The cylinder body of a robot's oil-and-gas counterbalancer holds 250 bar and passes on a pull of 47 kN. It is 336 mm long. At each end a cover screws in with an M68x2 thread, 22 mm long, and a nose that reaches 42 mm in and seals in a 63 mm bore at 34 mm. From the rear face, the piston's seal runs between 58 and 253 mm, with oil only ahead of it. Two accumulators with M18x1.5 studs lean back at 45°, on opposite sides; their axes cross the barrel's at 311 mm, and they seat 77 mm out. A filling valve (M18x1.5) and a gauge (G1/4) sit at 283 mm, and an M10x1 breather serves the room behind the piston. One per robot, 400 a year.

Pressure comes first. With 86 mm outside and 63 mm bore, 250 bar gives a hoop stress of 25 × (86² + 63²) / (86² − 63²) = 83 MPa, low for S355. The pull adds 22 MPa at the rear thread's undercut.

That wall is only 11.5 mm thick, too thin for ports drilled 17 mm deep. Near the front the outside therefore swells to 130 mm. Its rear flank is a 45° cone, square to the accumulators, so their seats need only a shallow spot-face. All the oil holes enter the bore ahead of the seal's travel and behind the front cover's nose, so no seal crosses an edge in use.

The breather is at 50 mm, between the rear nose and the seal's last position. I turn the barrel from thick-walled tube, thread both ends with an undercut, drill the ports, and grind the bore for the seals.

The part in build123d (millimetres):

```python
"""Barrel. z runs forward along its axis from the pin of the rear eye; the rear face lies at z = 119."""

from math import cos, radians, sin, tan
from typing import NamedTuple
from build123d import *

RIGHT = Location(Plane.YZ)
UP = Location()


def blends(corners):
    """For each corner (u, v) or (u, v, radius) of a closed outline: the point itself, or the start, middle and end of its arc.
    A negative radius is a chamfer of that size, and gives its two ends."""
    points, out = [Vector(c[0], c[1]) for c in corners], []
    for k, corner in enumerate(corners):
        here, before, after = points[k], points[k - 1] - points[k], points[(k + 1) % len(points)] - points[k]
        if len(corner) < 3 or not corner[2]:
            out.append([here])
            continue
        if corner[2] < 0:
            out.append([here - side.normalized() * corner[2] for side in (before, after)])
            continue
        half = radians(before.get_angle(after)) / 2
        room = [side.length * (0.48 if len(other) > 2 and other[2] else 0.96)
                for side, other in ((before, corners[k - 1]), (after, corners[(k + 1) % len(points)]))]
        back = min(corner[2] / tan(half), *room)
        inward = (before.normalized() + after.normalized()).normalized()
        out.append([here + before.normalized() * back, here + inward * back * (1 - sin(half)) / cos(half),
                    here + after.normalized() * back])
    return out


def outline(corners, at=UP):
    """A face with straight sides and rounded or chamfered corners, in the xy plane of at."""
    turns, edges = blends(corners), []
    for here, following in zip(turns, turns[1:] + turns[:1]):
        edges += [Edge.make_three_point_arc(*here) if len(here) == 3 else Edge.make_line(*here)] if len(here) > 1 else []
        edges.append(Edge.make_line(here[-1], following[0]))
    return Face(Wire(edges)).moved(at)


def box_corners(u0, u1, v0, v1, radius=0):
    return [(u0, v0, radius), (u1, v0, radius), (u1, v1, radius), (u0, v1, radius)]


def prism(corners, z0, z1, at=UP):
    face = corners if isinstance(corners, Face) else outline(corners)
    return Solid.extrude(face.moved(Pos(0, 0, z0)), (0, 0, z1 - z0)).moved(at)


def turned(profile, at=UP):
    """A solid of revolution about z from its corners (r, z) or (r, z, radius)."""
    return Solid.revolve(outline(profile, Location(Plane.XZ)), 360, Axis.Z).moved(at)


def stepped(start, rows, edge=0.5, bore=False):
    """Corners of a stepped shaft or bore from z = start; a row is a diameter and where it ends. Edges that stand out get a lead-in."""
    sizes, ends = [None, *[d for d, _ in rows], None], [start, *[z for _, z in rows]]

    def lead_in(d, other):
        return -edge if d and (other is None or (other - d if bore else d - other) > 3 * edge) else 0

    return list(dict.fromkeys((d / 2, ends[k + side], lead_in(d, sizes[k + 2 * side])) for k, (d, _) in enumerate(rows) for side in (0, 1)))


class Round(NamedTuple):
    """A turned piece along z: the corners of its outside and of its bore, z rising, and its grooves as (floor diameter, from, to)."""
    outside: list
    bore: list = ()
    grooves: list = ()
    bore_grooves: list = ()

    @property
    def corners(self):
        top, bottom = ([] if self.bore and self.bore[end][0] else [(0, self.outside[end][1])] for end in (-1, 0))
        return [*self.outside, *top, *reversed(self.bore), *bottom]


def section(shape):
    """Half the section of a round piece, to revolve."""
    face = outline(shape.corners)
    for corners in [box_corners(d / 2, d, z0, z1) for d, z0, z1 in shape.grooves] + [box_corners(0, d / 2, z0, z1)
            for d, z0, z1 in shape.bore_grooves]:
        face = (face - outline(corners)).face()
    return face.moved(Location(Plane.XZ))


PITCH = {3: 0.5, 4: 0.7, 5: 0.8, 6: 1, 8: 1.25, 10: 1.5, 12: 1.75, 16: 2, 20: 2.5, 24: 3}
POINT = 0.3  # a drill's point, of its diameter


class Drilled(NamedTuple):
    """A hole from the origin of at, down its -z. kind: through, blind (with the drill's point), flat, reamed, blind reamed, bored, or a bore's lead-in. thread: the tapped depth."""
    at: Location
    d: float
    depth: float
    kind: str = "through"
    thread: float = 0
    pitch: float = 0

    @property
    def core(self):
        return round(self.d - self.pitch + 0.001, 1) if self.thread else self.d

    def room(self):
        r, core = self.d / 2, self.core / 2
        if self.kind == "lead-in":
            return turned([(0, 0), (r + self.depth, 0), (r - 1, -self.depth - 1), (0, -self.depth - 1)], self.at)
        side = [(r, 0), (r, -self.thread), (core, -self.thread), (core, -self.depth)] if 0 < self.thread < self.depth else [(r, 0),
            (r, -self.depth)]
        return turned([(0, 0), *side, (0, -self.depth - ("blind" in self.kind) * POINT * self.core)], self.at)


def tapped(at, d, thread, pitch=0, through=False):
    pitch = pitch or PITCH[d]
    return Drilled(at, d, thread if through else round(thread + 3 * pitch), "through" if through else "blind", thread, pitch)


def rooms(holes):
    return [hole.room() for hole in holes]


KEYS = {15: (5, 5, 3, 22), 16: (5, 5, 3, 32), 19: (6, 6, 3.5, 32), 32: (10, 8, 5, 36), **dict.fromkeys((30, 34, 50), (8, 7, 4, 25))}
PLUG_THREAD = (18, 1.5)
EYE_REACH = 95
BARREL_OUTSIDE, BARREL_HEAD, BARREL_BORE, BARREL_FRONT = 86, 130, 63, 455
END_THREAD = (68, 2)
END_DEPTH = (22, 42)
END_FLANGE = 10
LOCK_NUT = (55, 14)  # on the rear eye; it holds the barrel with its accumulators upright: across, thick
barrel_rear = EYE_REACH + LOCK_NUT[1] + END_FLANGE
BARREL = Round([(BARREL_OUTSIDE / 2, barrel_rear, -1), (BARREL_OUTSIDE / 2, 363), (BARREL_HEAD / 2, 385), (BARREL_HEAD / 2, 425),
                (48, 442), (48, BARREL_FRONT, -1)],
               stepped(barrel_rear, [(END_THREAD[0], barrel_rear + END_DEPTH[0] + 5), (BARREL_BORE, BARREL_FRONT - END_DEPTH[0] - 5),
                                     (END_THREAD[0], BARREL_FRONT)], 1, True),
               (), [(END_THREAD[0] + 0.5, z, z + 4) for z in (barrel_rear + END_DEPTH[0] + 1, BARREL_FRONT - END_DEPTH[0] - 5)])
PORT_AT = 430
PORT_OUT = 77
OIL_WAY = 13
GAUGE_THREAD = (13.16, 1.337)
accumulator_ports = [Pos(0, 0, PORT_AT) * Rot(way * 135, 0, 0) * Pos(0, 0, PORT_OUT) for way in (1, -1)]
gauge_port, filler_port = (Pos(0, 0, 402) * Rot(0, 0, angle) * RIGHT * Pos(0, 0, BARREL_HEAD / 2 - 2) for angle in (155, 192))
breather_port, BREATHER_THREAD = Pos(0, 0, barrel_rear + END_DEPTH[1] + 8) * Rot(0, 0, -90) * RIGHT * Pos(0, 0, BARREL_OUTSIDE / 2), (10, 1)  # vents the room behind the piston


def key_body(d, middle):
    """A parallel key, or its slot, on the +x side of a shaft of diameter d."""
    width, height, depth, length = KEYS[d]
    with BuildSketch(Plane((d / 2 - depth, 0, middle), x_dir=(0, 0, 1), z_dir=(1, 0, 0))) as slot:
        SlotOverall(length, width)
    return Solid.extrude(slot.sketch.face(), (height, 0, 0))


def keyway_top(d):
    return d / 2 + KEYS[d][1] - KEYS[d][2] + 0.3


def keyway(d, z0, z1):
    return prism(box_corners(0, keyway_top(d), -KEYS[d][0] / 2, KEYS[d][0] / 2), z0, z1)


def barrel_holes():
    ports = [*[(at, *PLUG_THREAD, OIL_WAY) for at in accumulator_ports], (filler_port, *PLUG_THREAD, 8), (gauge_port, *GAUGE_THREAD, 8)]
    return [hole for at, d, pitch, bore in ports
            for hole in (Drilled(at * Pos(0, 0, 3), 25, 3, "flat"), Drilled(at, d, 17, "blind", 14, pitch),
                         Drilled(at * Pos(0, 0, -17), bore, 10 + bore))]


breather_hole = tapped(breather_port, BREATHER_THREAD[0], (BARREL_OUTSIDE - BARREL_BORE) / 2 + 1, BREATHER_THREAD[1], through=True)
shape = BARREL
teeth = None
keyed = 0
slots = ()
holes = [*barrel_holes(), breather_hole]

with BuildPart() as piece:
    revolve(section(shape), Axis.Z)
    if teeth:
        add(teeth.gaps(), mode=Mode.SUBTRACT)
    if keyed:
        add(keyway(keyed, shape.bore[0][1], shape.bore[-1][1]), mode=Mode.SUBTRACT)
    if slots:
        add([key_body(*slot) for slot in slots], mode=Mode.SUBTRACT)
    for kind in sorted({hole.kind for hole in holes}):
        add(rooms(hole for hole in holes if hole.kind == kind), mode=Mode.SUBTRACT)

result = piece.part
```
